Right half of a toy's gearbox, 200,000 a year. Places are (tailward, up) from the crankshaft, depths from the joint with the left half, in mm.

- Crankshaft: Ø6 journal, 84 rpm; Ø18.7 gear, clutch to depth 8, crank face at 11.7.
- Gear pins, Ø2, to depth 10: (3.1, 11.6), (13, 15), (23.5, 15); gears, up to Ø16.6, end at 8.4, 4.2 and 1.6.
- Motor: Ø20, 15 over flats, 25 long, Ø6 nose; front face at (37.3, 15), shaft forward. At its rear, a Ø10 boss 2 long and a terminal at depth 6.8.
- Body sockets, Ø3.3: (10.7, 14.9) from depth 14.7, and (44, 22) from 11.6.
- A leg lever with a Ø6.2 bore at (60, 3), from depth 16.9, needs support until the body closes.
- Battery box below: top at 3.2 up, from 13.6 tailward, side at depth 16.4.
- Six Ø1 leads run forward outside and must not lift out.
- Left half: holes for 2.3 x 8 tapping screws at (-9.6, -9.9), (-3.7, 23.3) and (53, 27.6).

A child's weight can push the crankshaft up with 67 N.

The load path decides the front peg. 67 N at the shaft becomes 67 x 44/33.3 = 88 N there, across a 3.2 mm gap to the body. A Ø3.2 peg would see 88 MPa; with a Ø4.6 shoulder it is 30, within ABS's 42. Only the tip beyond the shoulder is Ø3.2.

The case is 11.5 mm deep with 1.3 mm walls, which leaves 0.2 mm to the crank. The journal runs in a greased Ø6.12 bore in the ABS itself; 84 rpm needs no bush. Bosses hold the pins and stop 0.15 mm short of each gear. A bulkhead and ribs seat the motor, and three lugs take screws into the left half.

A Ø5.6 spigot on a ribbed bracket reaches over the battery box to carry the lever. Four hooks, in pairs that open opposite ways, hold the leads. Windows through the floor under them let the mould's core form them without slides.

The part in CadQuery (millimetres):

```python
"""Right gear case. X runs tailward and Y up; the crankshaft is at FRONT_HIP, 46.5 above the origin. Z = 0 is the joint with the left half."""

import math
import cadquery as cq

DRAFT = 0.8
GAP = 0.1  # round a piece that only sits in its place
PLAY = 0.2  # on the diameter of a running fit
FAR = 34  # beyond the widest shell
WALL = 1.6
RIB = 1.2
FRONT_HIP, REAR_HIP = cq.Vector(0, 46.5), cq.Vector(60, 49.5)
NECK, NECK_LEAN = cq.Vector(-16, 82), 25
HEAD_D = 4.4
CLEAR_D = 2.6
JOURNAL_D = 6
LEVER_FACE = 16.9
SPIGOT_D, SPIGOT_END, SPIGOT_SHELF, SPIGOT_RIB, SPIGOT_SLOPE = 5.6, 21.5, (6.4, 3.4), 6, 4
SLIDE_THICK = 2.8
SLIDE_PINS = [(15.5, -30), (-4, -24.3)]
SLIDE_PIN_D = 3.2
MODULE = 0.5
SMALL_TEETH = 10
WHEEL_TEETH = 32
LAST_TEETH = 12
OUTPUT_TEETH = 36
TRAIN_ANGLES = (75, 19, 0)  # from each axis to the next, going up the train from the crank
GEAR_PIN_D = 2
GEAR_PIN_LENGTH = 20
GEAR_PLAY = 0.12
CROWN_STACK, SECOND_STACK, THIRD_STACK = (-1.6, 2.8, 4.1, 4.6), (-4.2, -0.9, 1.3, 4.6), (-8.4, -3.6, -1.4, 1.8)  # pinion's end, wheel's two faces, hub's end
CLUTCH_HALF = 8
CASE_HALF, CASE_WALL = 11.5, 1.3
CASE_OUTLINE = [(-11.2, 35.3, 11), (11.2, 35.3, 11), (11.2, 51.3, 0.6), (63.7, 51.3, 2.5), (63.7, 71.7, 2.5), (2, 71.7, 8), (-15, 55.8, 3), (-11.2, 51, 2)]
CASE_SCREWS, CASE_PEG = [(-9.6, 36.6), (-3.7, 69.8), (53, 74.1)], (44, 68.5)
PEG_SHOULDER_D = 4.6  # the front peg carries the crankshaft's load across the gap to the body
CASE_WEBS, CASE_WEB, CASE_LUG_D = (46, -47, -90), 3.6, 5.5  # from each screw toward the wall
CLIPS = [(54, 61.5), (19, 66.5)]
CLIP_ROOM = (3.6, 2.3)
HOOK_WIDTH = 2.6
HOOK_PITCH = 5.6
MOTOR_D = 20
MOTOR_FLATS = 15
MOTOR_LENGTH = 25
MOTOR_NOSE = (6, 1.6)
MOTOR_TAIL = (10, 2)
MOTOR_REACH = 13.8
MOTOR_TABS = 6.8
BAY_ROOF = 48.3
BOX_WALL = 1.4


def polar(length, angle):
    return cq.Vector(length * math.cos(math.radians(angle)), length * math.sin(math.radians(angle)))


def meshing(first, second):
    """Centre distance of two spur gears."""
    return MODULE * (first + second) / 2


NECK_FRAME = cq.Location(NECK, cq.Vector(0, 0, 1), NECK_LEAN)
THIRD_AXIS = FRONT_HIP + polar(meshing(LAST_TEETH, OUTPUT_TEETH), TRAIN_ANGLES[0])
SECOND_AXIS = THIRD_AXIS + polar(meshing(SMALL_TEETH, WHEEL_TEETH), TRAIN_ANGLES[1])
CROWN_AXIS = SECOND_AXIS + polar(meshing(SMALL_TEETH, WHEEL_TEETH), TRAIN_ANGLES[2])
MOTOR_FACE = CROWN_AXIS + cq.Vector(MOTOR_REACH, 0)
SLIDE_FACE = CASE_HALF + PLAY
SLIDE_BACK = SLIDE_FACE + SLIDE_THICK + PLAY
CASE_GUIDES = [(NECK_FRAME * cq.Location(cq.Vector(*at))).toTuple()[0] for at in SLIDE_PINS]
BOX_TOP = BAY_ROOF + BOX_WALL


def peg(at, d, start, end, draft=DRAFT):
    """A round along Z, d across at start, that narrows toward end by draft (or widens, if that is negative)."""
    base, way, length = cq.Vector(at) + cq.Vector(0, 0, start), cq.Vector(0, 0, end - start), abs(end - start)
    if not draft:
        return cq.Workplane(obj=cq.Solid.makeCylinder(d / 2, length, base, way))
    return cq.Workplane(obj=cq.Solid.makeCone(d / 2, d / 2 - length * math.tan(math.radians(draft)), length, base, way))


def block(at, size, start, end, draft=DRAFT):
    """A rectangle along Z, of that size at start, that narrows toward end like a peg."""
    (wide, high), length = size, abs(end - start)
    less = length * math.tan(math.radians(draft))
    wedge = cq.Solid.makeWedge(wide, length, high, less, less, wide - less, high - less)
    return (
        cq.Workplane(obj=wedge)
        .translate((-wide / 2, 0, -high / 2))
        .rotate((0, 0, 0), (1, 0, 0), math.copysign(90, end - start))
        .translate(cq.Vector(at) + cq.Vector(0, 0, start))
    )


def lead_in(at, d, mouth, way=1):
    """The chamfer at a hole's mouth; way is the direction of the hole along Z."""
    return peg(at, d + 0.8, mouth - 0.1 * way, mouth + 0.5 * way, 45)


def rounded(corners):
    """A polygon of (x, y, radius)."""
    outline = cq.Face.makeFromWires(cq.Wire.makePolygon([cq.Vector(x, y) for x, y, _ in corners], close=True))
    for x, y, radius in corners:
        corner = min(outline.Vertices(), key=lambda v: (v.Center() - cq.Vector(x, y)).Length)
        outline = outline.fillet2D(radius, [corner])
    return outline.outerWire()


def pin(at, d, root, tip, lead=0.35):
    """A drafted pin with a chamfered tip."""
    return peg(at, d, root, tip).faces(">Z").edges().chamfer(lead)


def motor_frame():
    """The motor's front face; its shaft points at the crown wheel, and its flats lie above and below."""
    return cq.Plane(MOTOR_FACE, (0, 0, 1), (-1, 0, 0))


def case_form(depth):
    outline, height = rounded(CASE_OUTLINE), CASE_HALF - depth
    less = height * math.tan(math.radians(DRAFT))
    base = outline.offset2D(-depth)[0] if depth else outline
    top = outline.offset2D(-depth - less)[0].translate(cq.Vector(0, 0, height))
    return cq.Workplane(obj=cq.Solid.makeLoft([base, top], True))


def case_lug(at, angle, height):
    """A screw's lug, which runs into the case's wall at its full width."""
    r = CASE_LUG_D / 2
    return (
        cq.Workplane("XY", origin=(*at, 0))
        .transformed(rotate=(0, 0, angle))
        .moveTo(0, -r)
        .lineTo(CASE_WEB, -r)
        .lineTo(CASE_WEB, r)
        .lineTo(0, r)
        .threePointArc((-r, 0), (0, -r))
        .close()
        .extrude(height, taper=DRAFT)
    )


def hook_windows():
    """The room for the leads under each hook; it runs on through the case's floor, so that the core can form it."""
    wide, deep = CLIP_ROOM
    return [block((y + way * HOOK_PITCH / 2, z), (HOOK_WIDTH + 0.4, wide), CASE_HALF + deep, CASE_HALF - CASE_WALL - 0.5, -DRAFT) for y, z in CLIPS for way in (1, -1)]


def hooks():
    """Each clip is two hooks that open opposite ways: the leads snake in, and can't lift out."""
    wide, deep = CLIP_ROOM
    return [block((y + way * HOOK_PITCH / 2, z + way * (RIB / 2 + 0.3)), (HOOK_WIDTH, wide + RIB - 0.2), CASE_HALF - 0.5, CASE_HALF + deep + RIB) for y, z in CLIPS for way in (1, -1)]


def spigot_room():
    """What lies open under the spigot, down to the seam."""
    return block((REAR_HIP.x, BOX_TOP + PLAY - SPIGOT_D / 2), (SPIGOT_SHELF[0], SPIGOT_D), LEVER_FACE - GAP - PLAY, -1, -SPIGOT_SLOPE)


def lever_spigot():
    """It carries the right rear lever until the shell, its bearing, goes on; a ribbed bracket holds it out over the battery box."""
    top, shelf = LEVER_FACE - GAP, cq.Vector(REAR_HIP.x, REAR_HIP.y + SPIGOT_SHELF[1] / 2)
    return (
        block(shelf, SPIGOT_SHELF, 0, top)
        .union(block(shelf + cq.Vector(0, SPIGOT_RIB / 2), (RIB + 0.2, SPIGOT_RIB), CASE_HALF - 0.5, top))
        .cut(spigot_room())
        .cut(case_form(CASE_WALL))
        .union(pin(REAR_HIP, SPIGOT_D, top - PLAY, SPIGOT_END, 0.6))
        .cut(peg(REAR_HIP, SPIGOT_D - 3, SPIGOT_END + 1, top + 1))
    )


def gear_case():
    """A half of the gearbox, drawn as a left one."""
    floor = CASE_HALF - CASE_WALL
    gears = [(CROWN_AXIS, CROWN_STACK), (SECOND_AXIS, SECOND_STACK), (THIRD_AXIS, THIRD_STACK)]
    hub_ends = [(axis, -stack[0] + 0.15) for axis, stack in gears]
    motor_end, middle = MOTOR_FACE.x + MOTOR_LENGTH, MOTOR_FACE.y

    case = case_form(0).cut(case_form(CASE_WALL))
    for axis, start in hub_ends:
        case = case.union(peg(axis, 4.4, start, floor + 0.5, -DRAFT))
    case = case.union(peg(FRONT_HIP, JOURNAL_D + 3, CLUTCH_HALF + PLAY, floor + 0.5, 0))

    # the motor's bulkhead and the ribs at its flats
    case = case.union(block((MOTOR_FACE.x - CASE_WALL / 2 - PLAY, middle), (CASE_WALL, MOTOR_D - 1), floor + 0.2, 0))
    for way in (1, -1):
        case = case.union(block((motor_end - 12, middle + way * (MOTOR_FLATS / 2 + 1.1)), (RIB, 2.1), floor + 0.2, 0))
    nose = cq.Workplane(motor_frame()).workplane(offset=-1).circle((MOTOR_NOSE[0] + GAP) / 2).extrude(4)
    tail = cq.Workplane(motor_frame()).workplane(offset=-MOTOR_LENGTH - 3).circle((MOTOR_TAIL[0] + GAP) / 2).extrude(4)
    case = case.cut(nose).cut(tail).cut(block((motor_end + 1, middle), (4, 3), -1, MOTOR_TABS + 1.4))

    for at, angle in zip(CASE_SCREWS, CASE_WEBS):
        case = case.union(case_lug(at, angle, WALL))
    case = (
        case.union(pin(CASE_PEG, SLIDE_PIN_D, floor + 0.5, CASE_HALF + 3.5))
        .union(pin(CASE_GUIDES[0], SLIDE_PIN_D, floor + 0.5, SLIDE_BACK + 3.5))
        .union(peg(CASE_GUIDES[0], PEG_SHOULDER_D, CASE_HALF - 0.5, SLIDE_BACK - GAP))
    )
    for hook in hooks():
        case = case.union(hook)
    case = case.union(lever_spigot())
    for window in hook_windows():
        case = case.cut(window)
    for at in CASE_SCREWS:
        case = case.cut(peg(at, CLEAR_D, -1, WALL + 1, 0)).cut(peg(at, HEAD_D + PLAY, WALL, FAR, -DRAFT))

    case = case.cut(peg(FRONT_HIP, JOURNAL_D + GEAR_PLAY, 0, FAR, 0)).cut(lead_in(FRONT_HIP, JOURNAL_D + PLAY, CASE_HALF, -1))
    for axis, start in hub_ends:
        case = case.cut(peg(axis, GEAR_PIN_D, GEAR_PIN_LENGTH / 2 + GAP, 0, -DRAFT)).cut(lead_in(axis, GEAR_PIN_D, start))
    return case


result = gear_case().mirror("XY")
```
